The brush roller of a pool cleaner is a smooth plastic tube, 40 mm across, and two of these pieces cover it end to end and do the scrubbing. Each has the length from the tube's middle to an end flange 136 mm away; the roller's axis works 35 mm above the floor, and the robot's front wall is 45 mm behind it. The roller turns at 58 rpm and slips over wet tile at about 0.08 m/s, 0.05 N m must pass from the tube to each piece, the water is chlorinated or salted, and the yearly number is 40,000.

The piece must bend at the floor, scrub, and stay put on a smooth tube. EPDM withstands pool water and does all three in one moulding.

Twenty straight fins reach a radius of 37 mm. With the axis at 35 mm the floor bends them by about 2 mm, and they still clear the front wall by 8 mm. They stand 14.5 mm high and taper from 1.6 to 0.9 mm, so the tips give first. Their tips are 11.6 mm apart.

The bore is moulded at 39.1 mm and stretches by 2.3 % on the 40 mm tube. With a 3 mm wall and a rubber modulus of about 3.5 MPa that presses with some 0.012 MPa, or 200 N over the whole bore. At a wet friction of 0.3 it holds 200 × 0.3 × 0.02 = 1.2 N m, far above 0.05 N m, so it needs no glue or keys.

A length of 135 mm leaves 1 mm spare.

The model, in OpenSCAD:

```openscad
// Roller sleeve.

$fn = 96;

FIN_R = 37;
FIN_COUNT = 20;
FIN_ROOT = 1.6;
FIN_TIP = 0.9;
SLEEVE_LONG = 135;
SLEEVE_D = 45;
TUBE_D = 40;

module fin() {
    polygon([
        [SLEEVE_D / 2 - 1, -FIN_ROOT / 2],
        [FIN_R, -FIN_TIP / 2],
        [FIN_R, FIN_TIP / 2],
        [SLEEVE_D / 2 - 1, FIN_ROOT / 2]
    ]);
}

module sleeve() {
    linear_extrude(height = SLEEVE_LONG)
        difference() {
            union() {
                circle(d = SLEEVE_D);
                for (i = [0 : FIN_COUNT - 1])
                    rotate(i * 360 / FIN_COUNT)
                        fin();
            }
            circle(r = TUBE_D / 2 - 0.45);  // stretched over the tube
        }
}

sleeve();
```
